A safe door turns on two shoulder screws, one at the bottom and one at the top, and each needs a fixed anchorage inside the case. Take the inner face of the 1.5 mm case skin as datum. The screw's 8 mm shoulder seats 20 mm from it, on the hinge axis, and its M6 thread reaches 11 mm further toward the skin. A nylon washer, 16 mm across, runs on the same seat. A folded frame edge, 18 to 19.5 mm from the skin, ends 7 mm in front of the axis. To steady the part it has a round notch of 18.1 mm diameter about the axis, which is thus only 2 mm deep and open to the rear. The lower one carries the door's 24 N, and each takes about 20 N sideways. Nothing may show outside. Quantity: 100,000 a year.

I use a plain round slug of C10C, 18 mm across and 20 mm long. This soft steel heads in one blow and welds well to the thin skin, and the part gets the case's powder coat with its thread masked.

The 18 mm diameter fits the notch with 0.1 mm of play, so the frame edge places it while it is pushed forward for welding and, once welded to it, holds it upright. It also gives the 16 mm washer a full seat.

The hole is blind: drilled 5 mm to a depth of 16 and tapped M6 for 13. That takes the 11 mm thread with 2 mm to spare, and leaves 4 mm of steel toward the skin. Both rims are rounded by 0.4 mm.

CAD program (OpenSCAD, mm):

```openscad
// Hinge boss. The screw's seat is at z = 0, the inner face of the case skin at z = -20.

$fn = 96;

BOSS_D = 18;
BOSS_L = 20;
BOSS_FILLET = 0.4;

// M6
BOSS_TAP = 13;
BOSS_DRILL = 16;
TAP_D = 6;
DRILL_D = 5;

eps = 0.01;

module boss_profile() {
    intersection() {
        offset(r = BOSS_FILLET)
            offset(delta = -BOSS_FILLET)
                translate([-BOSS_D / 2, -BOSS_L])
                    square([BOSS_D, BOSS_L]);
        translate([0, -BOSS_L])
            square([BOSS_D / 2, BOSS_L]);
    }
}

module boss() {
    difference() {
        rotate_extrude()
            boss_profile();
        translate([0, 0, -BOSS_DRILL])
            cylinder(d = DRILL_D, h = BOSS_DRILL + eps);
        translate([0, 0, -BOSS_TAP])
            cylinder(d = TAP_D, h = BOSS_TAP + eps);
    }
}

boss();
```
